The forearm of a small sampling arm is built round its elbow servo, and this part joins servo, elbow pivot and hand. From the elbow's axis, x points to the hand, y along the axis towards the servo's output, and z square to both.

- Servo case: x −10.1 to 30.3, y −15.8 to 20.9, z ±10. Its ears rest on a face at y 10.9, with 4.4 mm holes at x −14.65 and 34.85, z ±5.
- Pivot: a bearing with a 3 mm bore on the axis, its inner ring starting at y −26.9.
- Hand: a flat seat at x 47, with M3 screws at y ±6, z −4.

It swings between two cheeks 56 mm apart, centred on y 0. The elbow can stall at 1 N m. A sideways push at the jaws puts 2 N m on the forearm at the elbow. Ten a year, outdoors.

The faces for servo, pivot and hand have to hold their places, so I fold them all up from one floor: laser-cut 3 mm aluminium, anodised.

The floor's top lies at z −13, 3 mm below the servo's case. Two tabs rise from it on either side of the case, with 0.4 mm of play, and the ears rest on them. They are tapped M4, since an M4 screw nearly fills a 4.4 mm ear hole and locates the servo. The 3 mm sheet gives that thread four turns.

Behind the servo a cheek rises at y −18.9, 3.1 mm clear of the case. Its 4.2 mm hole on the axis takes a clinch standoff that reaches the bearing, so the elbow is held on both sides of the servo.

The front flange is left solid except for two M3 threads, because it carries the hand's sideways load. It widens above its bend to y 12 to back the hand's seat.

The tabs' lower threads and the flange's two start only 3.4 and 4.8 mm from their bends. A hole cut in the flat needs about 6 mm, twice the sheet's thickness, or folding pulls it out of round. So these four are drilled and tapped after folding, 3.3 mm for M4 and 2.5 mm for M3. The program shows the finished part, so they have to be left out when it is unfolded for the laser.

CAD program (CadQuery, mm):

```python
"""Forearm bracket. Holds the elbow servo by its ears, with the pivot behind it and the hand's flange in front; x runs along the servo, from its axis."""

import math

import cadquery as cq


def grid(dx, dy, x=0, y=0):
    """The corners of a rectangle dx by dy round (x, y)."""
    return [(x + i * dx / 2, y + j * dy / 2) for i in (-1, 1) for j in (-1, 1)]


CLINCH_HOLE = 4.2
SERVO_L = 40.4
SERVO_AXIS = 10.1
EAR_HOLES = grid(49.5, 10, x=SERVO_AXIS - SERVO_L / 2)
HORN_TOP = 17.1
SERVO_BRACKET_T = 3
U_INSIDE = 56
EAR_Y = U_INSIDE / 2 - HORN_TOP
BACK_Y, BRACKET_FLOOR, BRACKET_TOP = -18.9, -13, 10  # inner faces of the back cheek and the floor, and the top edge
BRACKET_TABS, BRACKET_BACK = [(-19.5, -10.5), (30.7, 39.5)], (-8, 39.5)
WRIST_X, WRIST_W, WRIST_TOP, WRIST_HOLES = 47, 24, BRACKET_TOP, [(-6, -4), (6, -4)]


def at_x(x):
    """A workplane in (y, z) that faces +x."""
    return cq.Workplane("YZ", origin=(x, 0, 0))


def at_y(y):
    """A workplane in (x, z) that faces -y."""
    return cq.Workplane("XZ", origin=(0, y, 0))


def at_z(z):
    return cq.Workplane("XY", origin=(0, 0, z))


def bend(start, out, length, t):
    """A bend of 90 degrees, up from the sheet's edge. It leaves the edge along out, and runs from start for length along out x z."""
    up = cq.Vector(0, 0, 1)
    out = cq.Vector(*out)
    s = math.sqrt(0.5)
    return (
        cq.Workplane(cq.Plane(origin=cq.Vector(*start) + up * t, xDir=out, normal=out.cross(up)))
        .moveTo(0, -2 * t)
        .threePointArc((2 * t * s, -2 * t * s), (2 * t, 0))
        .lineTo(t, 0)
        .threePointArc((t * s, -t * s), (0, -t))
        .close()
        .extrude(length)
    )


t, floor = SERVO_BRACKET_T, BRACKET_FLOOR
near, far, root, front = EAR_Y - 2 * t, BACK_Y + t, floor + t, WRIST_X - 2 * t

heel = BRACKET_TABS[0][0]
bracket = (
    at_z(floor)
    .polyline([
        (heel, near), (heel, near - 8), (BRACKET_BACK[0] - 2, far + 2), (BRACKET_BACK[0], far + 2), (BRACKET_BACK[0], far),
        (front, far), (front, near),
    ])
    .close()
    .extrude(-t)
    .edges("|Z and <X").edges("<Y").fillet(2)
)

for a, b in BRACKET_TABS:
    ear = (
        at_y(EAR_Y)
        .moveTo(a, root)
        .rect(b - a, BRACKET_TOP - root, centered=False)
        .pushPoints([(-x, z) for x, z in EAR_HOLES if a < -x < b])
        .circle(4 / 2)  # M4; the lower one is drilled and tapped after folding
        .extrude(t)
        .edges("|Y and >Z").fillet(1.5)
    )
    bracket = bracket.union(bend((a, near, floor), (0, 1, 0), b - a, t)).union(ear)

a, b = BRACKET_BACK
back = (
    at_y(BACK_Y)
    .moveTo(a, root)
    .rect(b - a, BRACKET_TOP - root, centered=False)
    .pushPoints([(0, 0)])
    .circle(CLINCH_HOLE / 2)
    .extrude(t)
    .edges("|Y and >Z and <X").fillet(5)
    .edges("|Y and >Z and >X").fillet(2)
)
bracket = bracket.union(bend((b, far, floor), (0, -1, 0), b - a, t)).union(back)

wrist = (
    at_x(WRIST_X)
    .polyline([
        (far, root), (near, root), (near, root + 1), (WRIST_W / 2, root + 1), (WRIST_W / 2, WRIST_TOP), (far, WRIST_TOP),
    ])
    .close()
    .pushPoints(WRIST_HOLES)
    .circle(3 / 2)  # M3, drilled and tapped after folding
    .extrude(-t)
    .edges("|X and (>Y or >Z)").fillet(2)
)
bracket = bracket.union(bend((front, near, floor), (1, 0, 0), near - far, t)).union(wrist)

result = bracket
```
